- Half of a fork that swings round a robot finger's joint drive; it also passes the wires.
- Datum: joint axis z; the fork's back at x -12.8.
- Drive: nose of 8.2 mm radius, its side face at z -4.8. Behind the nose, 7.4 mm from the axis, a shoulder steps out to z -9.8; it is 16.4 mm wide, with corners of 3 mm radius. The cheek swings up to 100 degrees each way.
- Pivot: a hollow bush of 8.95 mm outside and 6.9 mm bore, from z -4.8 to -6.9.
- Next part, at x -12.8: rib 8.8 (y) by 15.2 (z) by 0.5, and M1.6 threads at y ±6.4, z -6.4 for 4 mm screws.
- The fork's other half fills z above 3.5, and x below -11 from z -1.5 up.
- A twisted lead, 1.7 mm thick, comes through the bush, needs a free loop round the axis, must be gripped, and leaves through the back.
- Outer limit: z -10.
- Up to 200 N across the pivot for seconds.
- 1,800 a year.

The cheek is bearing, wire duct and structure in 4.7 mm of thickness. I mill it from 7075, since the walls get thin, and anodise it.

A round head, 13 mm across, has a 9 mm seat that runs on the bush. Below the seat, a room of 8.8 mm holds the lead's loop; the ledge between the two keeps the bush in. The outer wall is 0.8 mm. A slot 1.6 mm wide nips the 1.7 mm lead, so the loop moves and the rest does not. A channel 5.6 mm wide then takes it out through the back.

The web's inner face is bevelled, which lets the drive swing just over 100 degrees each way. A stepped lap meets the other half, and a groove fits the next part's rib.

The screws lie in 4 mm scoops, with 1.4 mm of metal under their heads. The scoops run on past the head so that a driver can reach them. The price is a wall of only 0.35 mm beside the bush's seat, although I set them 0.45 mm outward.

The model, in FreeCAD:

```python
"""Cable cheek. Hollow: the lead's loop winds and unwinds in it, and leaves by a slot that grips it."""

import math
import FreeCAD as App
import Part
from FreeCAD import Vector

WIDTH = 19.6
DEPTH = 16.4
SIDE, NOSE_R = WIDTH / 2, DEPTH / 2
SEAM = -1.5
NOSE_CABLE = -4.8
EDGE = 0.8
THIN_LEAD_IN = 0.15
CORNER_R = 1.6
WALL = 0.8
SCREW_SQUARE = 12.8
KEY, KEY_H, KEY_PLAY = (8.8, 15.2), 0.5, (0.03, 0.2, 0.1)  # the next part's rib, between the fork's four screws, sets both halves of the fork
BUSH_D = 9
BUSH_LENGTH = 2.1
LEAD_GRIP = 1.6
END_PLAY = 0.1
WEB_INSIDE, WEB_EDGE, WEB_FACE, WEB_FLAT, WEB_ROOT_R = 8.8, 10, 12.8, 1.8, 0.5
CHEEK_GAP, CHEEK_R, NECK, NECK_R = 0.3, 6.5, 11.2, 1.6
LAP_X, LAP_Z, LAP_PLAY = -11, 3.5, 0.05
SCOOP_D, SCOOP_OUT, GRIP = 4, 0.45, 1.4  # on the cable side the scoops lie further out, clear of the hollow
LOOP_ROOM_D, CHANNEL_START, PLUG_SLOT = 8.8, -6.2, 5.6
CHEEK_CLAMP_AT, CHEEK_CLAMP_ANGLE, CHEEK_CLAMP_LENGTH = (-5.4, 2), 215, 5
M16_CLEAR = 1.8
X, Z = Vector(1, 0, 0), Vector(0, 0, 1)


def outline(corners):
    """A polygon whose corners (u, v, radius) are rounded; a corner without a radius stays sharp."""
    ends = []
    for k, corner in enumerate(corners):
        here, radius = Vector(corner[0], corner[1], 0), (*corner, 0)[2]
        before, after = corners[k - 1], corners[(k + 1) % len(corners)]
        back = (Vector(before[0], before[1], 0) - here).normalize()
        on = (Vector(after[0], after[1], 0) - here).normalize()
        crown, run = None, 0
        if radius:
            half = back.getAngle(on) / 2
            run = radius / math.tan(half)
            crown = here + (back + on).normalize() * (radius / math.sin(half) - radius)
        ends.append((here + back * run, crown, here + on * run))
    edges = []
    for (start, crown, end), following in zip(ends, ends[1:] + ends[:1]):
        if crown is not None:
            edges.append(Part.Arc(start, crown, end).toShape())
        edges.append(Part.makeLine(end, following[0]))
    return Part.Face(Part.Wire(edges))


def mirrored(corners):
    """Corners above the X axis, followed by their mirror images."""
    return corners + [(c[0], -c[1], *c[2:]) for c in reversed(corners)]


def centred(size, radius=0):
    u, v = size[0] / 2, size[1] / 2
    return outline([(-u, -v, radius), (u, -v, radius), (u, v, radius), (-u, v, radius)])


def prism(face, low, high):
    """The face, extruded between two levels."""
    return face.translated(Vector(0, 0, low)).extrude(Vector(0, 0, high - low))


PATTERN = [(u * SCREW_SQUARE / 2, v * SCREW_SQUARE / 2) for v in (-1, 1) for u in (-1, 1)]
CABLE_PAIR = PATTERN[:2]
CABLE_SCOOPS = [(y + math.copysign(SCOOP_OUT, y), z) for y, z in CABLE_PAIR]
KEY_DEPTH = KEY_H + KEY_PLAY[2]


def keyway():
    key = prism(centred((KEY[0] + KEY_PLAY[0], KEY[1] + KEY_PLAY[1]), CORNER_R), -WEB_FACE, KEY_DEPTH - WEB_FACE)
    key.rotate(Vector(0, 0, 0), Vector(1, 1, 1), 120)  # XY to YZ
    return key


BUSH_END = NOSE_CABLE - BUSH_LENGTH


def web_at(y):
    """X of the web's bevelled inner face, which lets the module swing 100 degrees each way."""
    return -WEB_INSIDE - (WEB_EDGE - WEB_INSIDE) * (y - WEB_FLAT) / (NOSE_R - WEB_FLAT)


WEB_CORNERS = [(-WEB_EDGE, NOSE_R), (-WEB_FACE, NOSE_R)]


def fork_room(face):
    """What a cheek leaves free for the module, from its inner face on; blended into the web."""
    free = prism(outline(mirrored([(-WEB_INSIDE, WEB_FLAT), (web_at(DEPTH), DEPTH), (DEPTH, DEPTH)])), -abs(face), abs(face))
    roots = [e for e in free.Edges if e.CenterOfMass.x < -NOSE_R and abs(e.CenterOfMass.z) > abs(face) - 0.01]
    return free.makeFillet(WEB_ROOT_R, roots)


def cheek_blank(head_r, neck, root_r, low, high):
    """A round head on a neck."""
    head = Part.makeCylinder(head_r, high - low, Vector(0, 0, low))
    head.rotate(Vector(0, 0, 0), Z, 180)  # the seam lies inside the neck
    web = prism(outline(mirrored([(0, neck / 2), (web_at(neck / 2), neck / 2, root_r), *WEB_CORNERS])), low, high)
    blank = head.fuse(web).removeSplitter()
    joints = [
        e for e in blank.Edges
        if e.CenterOfMass.x < 0
        and abs(math.hypot(e.CenterOfMass.x, e.CenterOfMass.y) - head_r) < 1e-4
        and abs(e.Length - (high - low)) < 1e-4
    ]
    return blank.makeFillet(2 * NECK_R, joints)


def slot(length, width):
    """A slot along X, length between the centres of its round ends."""
    u, r = length / 2, width / 2
    return Part.Face(Part.Wire([
        Part.makeLine(Vector(-u, -r, 0), Vector(u, -r, 0)),
        Part.Arc(Vector(u, -r, 0), Vector(u + r, 0, 0), Vector(u, r, 0)).toShape(),
        Part.makeLine(Vector(u, r, 0), Vector(-u, r, 0)),
        Part.Arc(Vector(-u, r, 0), Vector(-u - r, 0, 0), Vector(-u, -r, 0)).toShape(),
    ]))


inner_face = NOSE_CABLE - CHEEK_GAP
floor = WALL - SIDE
channel = mirrored([(CHANNEL_START, PLUG_SLOT / 2, CORNER_R), (-WEB_FACE, PLUG_SLOT / 2)])

cheek = cheek_blank(CHEEK_R, NECK, NECK_R, -SIDE, LAP_Z - LAP_PLAY)
# The outer edges of the side face, but for the one on the mating end
rim = [e for e in cheek.Edges if abs(e.CenterOfMass.z + SIDE) < 1e-4 and abs(e.CenterOfMass.x + WEB_FACE) > 0.01]
cheek = cheek.makeChamfer(EDGE, rim)
cheek = cheek.cut(fork_room(inner_face))
cheek = cheek.cut(Part.makeBox(
    LAP_X + LAP_PLAY + WEB_FACE, DEPTH, LAP_Z - SEAM + LAP_PLAY,
    Vector(-WEB_FACE, -NOSE_R, SEAM - LAP_PLAY)))

# A round seat with a lead-in at its mouth
seat_floor = BUSH_END - END_PLAY
cheek = cheek.cut(Part.makeCylinder(BUSH_D / 2, inner_face - seat_floor, Vector(0, 0, seat_floor)))
cheek = cheek.cut(Part.makeCone(BUSH_D / 2, BUSH_D / 2 + THIN_LEAD_IN, THIN_LEAD_IN, Vector(0, 0, inner_face - THIN_LEAD_IN)))

cheek = cheek.cut(Part.makeCylinder(LOOP_ROOM_D / 2, inner_face - floor, Vector(0, 0, floor)))
cheek = cheek.cut(prism(outline(channel), floor, LAP_Z))
clamp = prism(slot(CHEEK_CLAMP_LENGTH, LEAD_GRIP), floor, inner_face)
clamp.rotate(Vector(0, 0, 0), Z, CHEEK_CLAMP_ANGLE)
clamp.translate(Vector(*CHEEK_CLAMP_AT, 0))
cheek = cheek.cut(clamp)
cheek = cheek.cut(keyway())
for y, z in CABLE_SCOOPS:
    cheek = cheek.cut(Part.makeCylinder(SCOOP_D / 2, NOSE_R + WEB_FACE - GRIP, Vector(GRIP - WEB_FACE, y, z), X))
for y, z in CABLE_PAIR:
    cheek = cheek.cut(Part.makeCylinder(M16_CLEAR / 2, WEB_FACE, Vector(-WEB_FACE, y, z), X))

result = cheek.removeSplitter()
Part.show(result)
```
